Two of these wheels push a 330 g toy along the floor. They sit at the ends of one steel axle in a low, turning housing.

- Axle: 2 mm, knurled at the ends, which lie 12.2 mm from the middle. The wheel must not stand out beyond the axle's end.
- A bearing rib of the housing ends 8.1 mm from the middle.
- A soft tyre, 20 mm outside and 3 mm wide, with a relaxed bore of 16.6 mm, stretches onto the wheel. It must not creep inward to the housing.
- Together the wheels carry 2.9 N. One alone may have to pass 20 mN m before its tyre slips on the floor.
- Assembly is by hand press, without glue.
- 400,000 a year.

Torque at the bore is the hard point. 20 N mm on a 1 mm radius asks for 20 N of grip, so the 1.96 mm press bore runs the full 4 mm width, of which the lead-in leaves at most 3.5 mm to grip, and the axle is knurled. The wheel's inner face then stands 0.1 mm from the bearing rib, and its outer face is flush with the axle's end.

The tyre's seat is 17 mm across, which stretches the tyre by 2.5%. A flange of 18.2 mm, 1 mm wide, stops it on the housing side. The outer side is open, so the tyre slips on easily.

I injection mould the wheel in acetal, which is tough enough for a press fit. Rim, web and hub are kept to walls of 1.3 to 1.5 mm, so the wheel cools evenly and stays round. The flat inner side takes the gate, and the bore's lead-in lies there too, because that side goes onto the axle first. The gate's stub can stand out by about 0.3 mm, and on the flat face the bearing rib, 0.1 mm away, would rub on it at every turn. So the gate lies in a dimple 2 mm across and 0.5 mm deep, midway between hub and rim, which keeps the stub at least 0.2 mm below the face and leaves 1 mm of web.

The model, in FreeCAD:

```python
"""Drive wheel."""

import FreeCAD as App
import Part
from FreeCAD import Vector

SHAFT_TIGHT = 1.96
LEAD_IN, LEAD_IN_DEEP = 0.2, 0.5  # at the mouth of a bore
DRIVE_RIM = 17
DRIVE_WIDE = 4


def Turned(profile):
    """A profile of (radius, z) revolved about Z."""
    points = [Vector(radius, 0, z) for radius, z in profile]
    face = Part.Face(Part.makePolygon(points + points[:1]))
    return face.revolve(Vector(0, 0, 0), Vector(0, 0, 1), 360)


def make_drive_wheel():
    """Pressed on flush with the axle's end. The flat inner side lies on z = 0, 8.2 mm from the axle's middle, and Z points outward."""
    r, wide = DRIVE_RIM / 2, DRIVE_WIDE
    bore = SHAFT_TIGHT / 2
    wheel = Turned([
        (bore + LEAD_IN, 0), (r + 0.6, 0), (r + 0.6, 1), (r, 1), (r, wide),
        (r - 1.3, wide), (r - 1.4, 1.5), (2.4, 1.5), (2.3, wide),
        (bore, wide), (bore, LEAD_IN_DEEP),
    ])
    dimple = Part.makeCylinder(1, 0.5, Vector((2.4 + r - 1.4) / 2, 0, 0))
    return wheel.cut(dimple)  # dimple for the gate, whose stub would rub on the bearing rib


result = make_drive_wheel()
Part.show(result)
```
